- Job: floor and side walls of a tracked concrete robot's hull.
- Datum: ground under the slew axis; x forward, z up.
- A deck 368 wide lies between the walls, x −579 to 170, top at z 345. Ahead of it a cover lies at z 304 and slopes down from x 536 to (570, 224). Below it a nose plate, welded between the walls, closes the front: upright at x 463 from the floor to z 146, then sloping out to (562, 225).
- Each wall takes a track drive at (−487, 198): pilot 80, four M8 on a 100 circle. Belt pull: 390 N m, shared with uprights welded inside.
- Track-frame feet: x −263.5, −98.5, 66.5, 231.5 at z 212; each four M8 at 42 × 64 and an 8 mm centre hole. In the first and last foot this hole holds a pressed-in 8 m6 dowel, which places the frame and carries it while the screws go in.
- M5 cover screws: (−401, 330), (−154, 330), (158, 330), (522, 293).
- Service socket: 22.5 hole at (−465, 318). M12 lifting point: (−519, 318). M5 cable cleats: x −177, −13, 158, z 180.
- Belts' inner edges: y ±200. Ground clearance: 100.
- Wet cement paste; water inside must drain.
- 100 a year.

Floor and walls want no seam where paste can enter, so they are one sheet, cut by laser and folded twice to a channel. At 100 a year this needs no tool of its own.

The sheet is 4 mm S355. It welds well to deck and uprights, which the drive's 390 N m needs, and it is thick enough to tap: an M5 cover screw finds five turns in it.

The channel is 376 mm wide outside, which leaves 12 mm to each belt. Its underside lies at z 112, so the ground clearance holds. The walls reach z 345 beside the deck and step down to 304 under the front cover, whose slope they follow.

The drive's hole is 80.3 mm, so the pilot passes freely. The M8 holes are 9 mm. A laser cuts too coarsely for the dowels, so the centre holes of the first and last feet are cut at 7.5 mm and reamed to 8 H7 after welding. Four 10 mm holes near the floor's corners let water out.

The model, in build123d:

```python
"""Tub."""

import math
from functools import cache
from build123d import *

SIDES = (-1, 1)  # right, left
CLEAR = {3: 3.4, 4: 4.5, 5: 5.5, 6: 6.6, 8: 9, 10: 11, 12: 13.5}
PANEL_HOLE = 22.5
DOWEL_D = 8
HULL_Y, HULL_T, BELLY_Z, REAR_X = 188, 4, 112, -579
HULL_IN = HULL_Y - HULL_T
DECK_Z = 345
STEP_X = 170
FRONT_Z, FRONT_T, BROW_X, NOSE_X, NOSE_Z, CHIN_X = 304, 2, 536, 570, 224, 470
TUBE = 25
NOSE_SCREW = (522, 293)
TAB_W = 20
DRAIN_D, DRAINS = 10, [(x, s * 140) for x in (-555, 450) for s in SIDES]
CLEAT_SCREW_X, CLEAT_Z = (-177, -13, 158), 180
PORT_Z = 318
SOCKET_AT = (-465, PORT_Z)  # service sockets
REAR_LIFTING = (-519, PORT_Z)
LIFTING_D = 12
WHEEL_PITCH = 165
WHEEL_MID = -16
ROAD_X = [WHEEL_MID + k * WHEEL_PITCH for k in range(-2, 3)]
DRIVE = (-487, 198)
RIGGER_X = [x + WHEEL_PITCH / 2 for x in ROAD_X[:-1]]
RIGGER_Z = 212
FOOT_PITCH = (42, 64)
SMALL_GEAR = (90, 80, 6, 100, 25, 40, 8, 3)  # flange, pilot, pilot length, bolt circle, shaft, shaft length, DIN 6885 key width, key height over the shaft
REAR_POST_X = REAR_X + TUBE / 2
HULL_SCREWS = [(-154, 330), (158, 330)]
HATCH_SCREWS = [(REAR_POST_X, 372), (-401, 330)]
UP = (0, 0, 1)
DOWN = (0, 0, -1)
FORE = (1, 0, 0)
LEFT = (0, 1, 0)
ON_BASE = (Align.CENTER, Align.CENTER, Align.MIN)


def spot(at, way=UP, x=None):
    """A place whose z points along way."""
    return Plane(origin=at, z_dir=way, x_dir=x or (LEFT if way[0] else FORE)).location


def polar(r, angle):
    return r * math.cos(math.radians(angle)), r * math.sin(math.radians(angle))


def circle_of(d, count, first=0):
    return [polar(d / 2, first + k * 360 / count) for k in range(count)]


def rod(places, d, z0, z1, mode=Mode.ADD):
    """A cylinder from z0 to z1 at each place, in the open part."""
    with Locations(*[place * Pos(0, 0, z0) for place in places]):
        Cylinder(d / 2, z1 - z0, align=ON_BASE, mode=mode)


def drill(places, d, reach=10):
    """Holes that run reach to each side of their places."""
    rod(places, d, -reach, reach, Mode.SUBTRACT)


def folded(facets, out, t, r, past=None):
    """One sheet in the open part. facets: flat outlines on one of its faces, each sharing an edge with an earlier one, where it is bent with inside radius r.
    The thickness t lies toward out of the first. past: how far beyond a bend's ends its facets are cut back."""
    normal = lambda f: sum((a.cross(b) for a, b in zip(f, f[1:] + f[:1])), Vector()).normalized()
    edges = lambda f: list(zip(f, f[1:] + f[:1]))
    facets = [[Vector(p) for p in f] for f in facets]
    if normal(facets[0]).dot(Vector(out)) < 0:
        facets[0].reverse()
    faces, bends = [Face(Wire.make_polygon(facets[0]))], []
    for k, facet in enumerate(facets[1:], 1):
        j, a, b = next((j, a, b) for j in range(k) for a, b in edges(facets[j]) if (a, b) in edges(facet) or (b, a) in edges(facet))
        if (a, b) in edges(facet):
            facet.reverse()
        faces.append(Face(Wire.make_polygon(facet)))
        n, m, along = normal(facets[j]), normal(facet), (b - a).normalized()
        angle, convex = n.get_angle(m), n.cross(m).dot(along) > 0
        back = (r if convex else r + t) * math.tan(math.radians(angle / 2))
        for i, inward in ((j, n.cross(along)), (k, along.cross(m))):
            p, q = a - along * (past or 3 * t), b + along * (past or 3 * t)
            faces[i] = max(faces[i].cut(Face(Wire.make_polygon([p, q, q + inward * back, p + inward * back]))).faces(), key=lambda f: f.area)
        bends.append((j, k, a, along, n, m, back, angle, convex))
    solids = [Solid.extrude(face, normal(facet) * t) for face, facet in zip(faces, facets)]
    for j, k, a, along, n, m, back, angle, convex in bends:
        start = a + n.cross(along) * back
        runs = [[(Vector(v) - p).dot(along) for v in faces[i].vertices() if (Vector(v) - p).cross(along).length < 1e-4] for i, p in ((j, start), (k, a + along.cross(m) * back))]
        p, q = start + along * max(map(min, runs)), start + along * min(map(max, runs))
        axis = Axis(start - n * r, along) if convex else Axis(start + n * (r + t), -along)
        solids.append(Solid.revolve(Face(Wire.make_polygon([p, q, q + n * t, p + n * t])), angle, axis))
    add(solids[0].fuse(*solids[1:]) if bends else solids[0])


def across(rows):
    """The facets of a strip that is symmetric in y, from rows (x, half width, z)."""
    return [[(a[0], -a[1], a[2]), (a[0], a[1], a[2]), (b[0], b[1], b[2]), (b[0], -b[1], b[2])] for a, b in zip(rows, rows[1:])]


def channel(y, side):
    """The facets of a channel: its web lies between the first two corners of the side's outline (x, z)."""
    return across([(side[0][0], y, side[0][1]), (side[1][0], y, side[1][1])]) + [[(x, s * y, z) for x, z in side] for s in SIDES]


def mirrored_y(points, y):
    """Points (x, z) on both sides of the robot, facing outward."""
    return [spot((x, s * y, z), (0, s, 0)) for s in SIDES for x, z in points]


GEAR_HOLES = circle_of(SMALL_GEAR[3], 4, 45)
FOOT_SCREWS, FEET = [(a * FOOT_PITCH[0] / 2, b * FOOT_PITCH[1] / 2) for a in SIDES for b in SIDES], [(x, RIGGER_Z) for x in RIGGER_X]
FOOT_HOLES = [(x + a, z + b) for x, z in FEET for a, b in FOOT_SCREWS]
CLEAT_SCREWS = [(x, CLEAT_Z) for x in CLEAT_SCREW_X]


@cache
def make_tub():
    floor, under_tab = BELLY_Z + HULL_T, NOSE_SCREW[0] - TAB_W / 2 - FRONT_T
    side = [(REAR_X, floor), (CHIN_X, floor), (CHIN_X, floor + 28), (NOSE_X, NOSE_Z), (BROW_X + 2, FRONT_Z - 2 * (FRONT_Z - NOSE_Z) / (NOSE_X - BROW_X)), (BROW_X - 3, FRONT_Z - FRONT_T),
            (under_tab, FRONT_Z - FRONT_T), (under_tab, FRONT_Z), (STEP_X, FRONT_Z), (STEP_X, DECK_Z), (REAR_X, DECK_Z)]
    with BuildPart() as tub:
        folded(channel(HULL_IN, side), DOWN, HULL_T, HULL_T)
        drill(mirrored_y([DRIVE], HULL_Y), SMALL_GEAR[1] + 0.3)
        drill(mirrored_y([(DRIVE[0] + a, DRIVE[1] + b) for a, b in GEAR_HOLES], HULL_Y), CLEAR[8])
        drill(mirrored_y(FOOT_HOLES, HULL_Y), CLEAR[8])
        drill(mirrored_y(FEET, HULL_Y), DOWEL_D)
        drill(mirrored_y(CLEAT_SCREWS, HULL_Y), CLEAR[5])
        drill([Pos(x, y, floor) for x, y in DRAINS], DRAIN_D)
        drill(mirrored_y([SOCKET_AT], HULL_Y), PANEL_HOLE)
        drill(mirrored_y([REAR_LIFTING], HULL_Y), CLEAR[LIFTING_D])
        drill(mirrored_y([NOSE_SCREW, *HULL_SCREWS, HATCH_SCREWS[1]], HULL_Y), 5)
    return tub.part


result = make_tub()
```
